- Body-side half of a toy robot's right upper arm. Datum: shoulder axis at the arm's mid-plane.
- Shoulder bracket: face 11 mm inboard. A 2 mm click disc lies on it; its two 0.6 mm ridges, at radii 6.1 to 9.2 mm, must hold every 30°.
- A fixed 9.9 mm bush runs from the bracket to a 14.5 mm flange, 2.4 mm from mid-plane.
- The bracket has a curved slot, 4.4 mm wide at radius 12.2 mm, with end centres 99° to the rear and 39° to the front of straight up. It must stop the arm at 90° forward and 30° back.
- Elbow: 27 mm below. The forearm's tongue is 7 mm thick, with a 7 mm end radius and a 7.6 mm bore. It swings 0 to 90°, braked by 8 × 1.5 mm O-rings in 11.5 mm seats, whose floors lie 2.5 mm from mid-plane.
- Outer half: 4.6 mm bosses, which end 1.4 mm short of mid-plane, for two 2.3 × 6 screws, at the elbow and 13 mm above.
- Load: 0.08 Nm at the shoulder.
- 100,000 a year.

This half carries both joints, so each feature here does double work where it can.

At the shoulder a 13 mm boss has a 10.2 mm bore, 6.6 mm long, that turns on the bush. The bush's flange traps the arm. Twelve V-grooves round the bore take the disc's ridges. A curved lug stands 3.5 mm out of the face, crosses the 2 mm gap and runs 1.5 mm deep in the bracket's slot, whose ends stop it.

At the elbow the tube that sinks the screw is also the axle. It is about 7.2 mm outside and ends 2.2 mm past mid-plane, inside the tongue. The outer half's boss nests 0.8 mm deep in its end, so the axle is held at both ends. A flat pad 3.65 mm from mid-plane presses on the O-ring.

The front and bottom are cut away for the tongue. The cut's rear and top edges, 7.05 mm from the elbow, stop the forearm when straight and at 90°.

It is injection moulded in ABS with 1.2 mm walls, and everything draws along the joints' axes. Two places would be too thick if left solid: the ring behind the elbow's pad, at 3.2 mm, and the lug, at 4 mm. They would sink and slow each shot. So the screw's well at the elbow is 8.4 mm wide for the first 4 mm from the face, and the lug is cored from inside with a curved slot 1.6 mm wide and 3.5 mm deep. That leaves 1.2 to 1.5 mm in both, and about 2 mm only where the ring runs into the arm's bottom wall.

The model, in CadQuery:

```python
"""Right arm inner. x = 0 is the arm's mid-plane, and the shoulder axis lies at y = 19, z = 215; +x is toward the body, -y the front and +z up."""

import math
import cadquery as cq

WALL = 1.2
DRAFT = 1.0
PLAY = 0.15
CLEAR_D = 2.6
BOSS_D = 4.6
WELL_D = 7.2
WELL_BORE = 5.0
NEST = 0.8
SHOULDER = (19, 215)
ELBOW = (19, 188)
ARM_X = 76
POD_X = 56
TOY_GRIP = 12
DISC_D = 19
DISC_BORE = 10.2
DISC_GAP = 2
JOURNAL_BOSS = 13
BUSH_FLANGE_T = 1.5
CLICKS, CLICK, CLICK_PRELOAD, CLICK_CREST, CLICK_FLANK = 12, 0.6, 0.15, 0.2, 50  # a disc holds about 0.28 Nm
CLICK_RUN = 1 / math.tan(math.radians(CLICK_FLANK))
SHOULDER_STOP = (12.2, 4, 10)  # radius, width and span
LUG_CORE = (SHOULDER_STOP[0], SHOULDER_STOP[1] - 2 * WALL, SHOULDER_STOP[2])  # hollows the lug
BRACKET_OUT = 9
BRACKET_WALL = 1.9
ARM_HALF, TONGUE_HALF, TONGUE_R = 9, 3.5, 7
UPPER_ARM = [(6.5, 182, 4), (31.5, 231.5, 9)]  # low and high corners, each with the corner radius at its end
ARM_RING_SEAT = 11.5
ELBOW_CORE_D, ELBOW_CORE_DEPTH = 8.4, 4  # the wide mouth of the elbow's screw well
ARM_SCREWS = [ELBOW, (19, 201)]
SCREW_HEAD = -0.2
SHOULDER_SCREW_X = POD_X + BRACKET_OUT - BRACKET_WALL + TOY_GRIP


def limb(start, end, inset=0.0):
    """The arm's outline, moved in by inset and extruded from start to end, narrowing by draft."""
    (y0, z0, r0), (y1, z1, r1) = UPPER_ARM
    outline = (
        cq.Sketch()
        .rect(y1 - y0 - 2 * inset, z1 - z0 - 2 * inset)
        .vertices("<Y")
        .fillet(r0 - inset)
        .reset()
        .vertices(">Y")
        .fillet(r1 - inset)
        .reset()
    )
    return (
        cq.Workplane("YZ", origin=(start, (y0 + y1) / 2, (z0 + z1) / 2))
        .placeSketch(outline)
        .extrude(end - start, taper=DRAFT)
    )


def peg(at, d, start, end, draft=0.5):
    """A round pin along x, of diameter d at start, narrowing by draft."""
    height = abs(end - start)
    tip = d / 2 - height * math.tan(math.radians(draft))
    way = cq.Vector(math.copysign(1, end - start), 0, 0)
    return cq.Workplane(obj=cq.Solid.makeCone(d / 2, tip, height, cq.Vector(start, *at), way))


def turn(u, v, angle):
    c, s = math.cos(math.radians(angle)), math.sin(math.radians(angle))
    return u * c - v * s, u * s + v * c


def stop_lug(stop, start, end):
    """A curved bar with round ends, along x, above the shoulder axis."""
    radius, width, span = stop
    inner, outer = radius - width / 2, radius + width / 2
    a, b = 90 - span, 90 + span
    return (
        cq.Workplane("YZ", origin=(start, *SHOULDER))
        .moveTo(*turn(inner, 0, a))
        .threePointArc((0, inner), turn(inner, 0, b))
        .threePointArc(turn(radius, width / 2, b), turn(outer, 0, b))
        .threePointArc((0, outer), turn(outer, 0, a))
        .threePointArc(turn(radius, -width / 2, a), turn(inner, 0, a))
        .close()
        .extrude(end - start)
    )


face, (y, z), r, floor = ARM_HALF, ELBOW, TONGUE_R + 0.05, ARM_X - SHOULDER_SCREW_X

# one half of a hollow limb, from its middle plane out to the face
half = limb(0, face).faces(">X").edges().fillet(2)
half = half.cut(limb(-1, face - WALL, WALL))

# room for the elbow's tongue, open to the front and below
room = TONGUE_HALF + 0.3
side = 20 + r + 2 * (room + 1) * math.tan(math.radians(DRAFT))
half = half.cut(
    cq.Workplane("YZ", origin=(-1, y + (r - 20) / 2, z + (r - 20) / 2))
    .rect(side, side)
    .extrude(room + 1, taper=DRAFT)
)

# shoulder journal, elbow pad and stop lug
half = (
    half.union(peg(SHOULDER, JOURNAL_BOSS, face - 1, floor + BUSH_FLANGE_T))
    .union(peg(ELBOW, ARM_RING_SEAT, face - 1, TONGUE_HALF + PLAY))
    .union(stop_lug(SHOULDER_STOP, face - 0.5, face + DISC_GAP + 1.5))
    .cut(peg(SHOULDER, DISC_BORE, floor + BUSH_FLANGE_T, face + 1))
)

# the grooves that a detent disc clicks into
depth = CLICK - CLICK_PRELOAD + CLICK_CREST / 2 / CLICK_RUN
half_width = (depth + 0.3) * CLICK_RUN
groove = (
    cq.Workplane("XZ", origin=(0, SHOULDER[0] - 5.8, SHOULDER[1]))
    .polyline([(face + 0.3, -half_width), (face - depth, 0), (face + 0.3, half_width)])
    .close()
    .extrude(DISC_D / 2 - 0.1 - 5.8)
)
for k in range(CLICKS):
    half = half.cut(groove.rotate((0, *SHOULDER), (1, *SHOULDER), 360 * k / CLICKS))

# wells that sink the screws from the outer face; the boss of the other half nests in the end of each
joint = SCREW_HEAD - WALL
for at in ARM_SCREWS:
    half = half.union(peg(at, WELL_D, joint - NEST, face - WALL / 2, -0.5))
for at in ARM_SCREWS:
    half = half.cut(peg(at, WELL_BORE, SCREW_HEAD, face + 2, -0.5))
    half = half.cut(peg(at, BOSS_D + 2 * PLAY, joint, joint - NEST - 0.1, -3))
half = half.cut(
    cq.Workplane("YZ", origin=(joint - 0.5, 0, 0))
    .pushPoints(ARM_SCREWS)
    .circle(CLEAR_D / 2)
    .extrude(SCREW_HEAD + 1 - (joint - 0.5))
)

# cores that thin the ring behind the elbow's pad, from the face, and the lug, from inside
half = half.cut(peg(ELBOW, ELBOW_CORE_D, face - ELBOW_CORE_DEPTH, face + 1, -0.5))
half = half.cut(stop_lug(LUG_CORE, face - WALL - 0.5, face + DISC_GAP + 1.5 - WALL))

result = half
```
